- One of three swinging arms that lie in one plane between two discs. Each carries a finger that grips the bore of a card core.
- Datum: pivot at 78 mm radius from the holder's axis; the other two are 120° round.
- Pivot: 4 mm steel dowel, fixed in this part, turning in the rear disc.
- Finger: 8 mm steel rod, 75 mm from the pivot, end tapped M4, standing square on the front face. Its centre moves from 8 to 35 mm radius, so the arm swings from 5.6° to 26.4° off the line to the axis.
- An M5 stud crosses the plane at 43 mm radius. It moves from −31.2° to +45.6° about the axis, from the pivot, as the finger goes out. Plus is anticlockwise seen from the front, and the finger lies on that side of the line from pivot to axis.
- The discs press on both faces; nothing but the dowel may stand out of the rear one.
- Load: 30 N on the finger, 48 mm from the face.
- 9,000 a year.

A finger loaded 48 mm out tries to tilt the arm with 30 × 48 = 1,440 N mm. A plain 13 mm bar would rock across its width, so I widen the middle into a heel on one side and a toe on the other. The plate then bears on the discs over some 55 mm, and the moment becomes a couple of about 26 N.

The stud crosses this broad part, so it gets a curved window 7.5 mm wide. The clamp then squeezes the link itself, wherever the finger stands.

The finger's end stays narrow, with a 6.5 mm radius and a throat beside it. With the fingers fully in, neighbouring links still clear each other by about 0.6 mm.

The plate is 5 mm S355, laser-cut and blackened. The pivot hole is reamed to 3.975 mm for a press fit on the dowel. The finger's 4.5 mm hole is countersunk from the rear, so its screw lies flush.

The model, in CadQuery:

```python
"""Link."""

import math

import cadquery as cq

M4_CLEAR = 4.5
PIVOT_D = 4
PIVOT_GRIP = 0.025
LINK_L, LINK_W, LINK_T, LINK_SINK = 75, 13, 5, 9  # the links' thickness alone keeps the discs apart
LINK_HEEL, LINK_THROAT, LINK_TOE = (40, -20), (59, 0), (39, 28.5)  # heel and toe keep the finger square
WINDOW_AT, WINDOW_R, WINDOW_W, WINDOW_FROM, WINDOW_TO = (52.2, 12.4), 18.5, 7.5, 134, 286  # the stud's way through the link


def polar(radius, angle):
    return radius * math.cos(math.radians(angle)), radius * math.sin(math.radians(angle))


inner, outer = WINDOW_R - WINDOW_W / 2, WINDOW_R + WINDOW_W / 2
middle = (WINDOW_FROM + WINDOW_TO) / 2
window = (
    cq.Workplane("XY", origin=(*WINDOW_AT, 0))
    .moveTo(*polar(outer, WINDOW_FROM))
    .threePointArc(polar(outer, middle), polar(outer, WINDOW_TO))
    .tangentArcPoint(polar(inner, WINDOW_TO), relative=False)
    .threePointArc(polar(inner, middle), polar(inner, WINDOW_FROM))
    .tangentArcPoint(polar(outer, WINDOW_FROM), relative=False)
    .close()
    .extrude(LINK_T)
)

# the stud passes through it at every core size, so that the clamp squeezes the link itself
link = (
    cq.Workplane("XY")
    .polyline([(0, 0), LINK_HEEL, (LINK_L, 0), LINK_THROAT, LINK_TOE])
    .close()
    .offset2D(LINK_W / 2)
    .extrude(LINK_T)
    .edges("|Z")
    .edges(cq.selectors.NearestToPointSelector((*LINK_THROAT, LINK_T / 2)))
    .fillet(LINK_W / 2)
    .cut(window)
    .faces("<Z")
    .workplane(origin=(0, 0, 0))
    .hole(PIVOT_D - PIVOT_GRIP)  # press fit for the dowel
    .faces("<Z")
    .workplane(origin=(LINK_L, 0, 0))
    .cskHole(M4_CLEAR, LINK_SINK, 90)
)

result = link
```
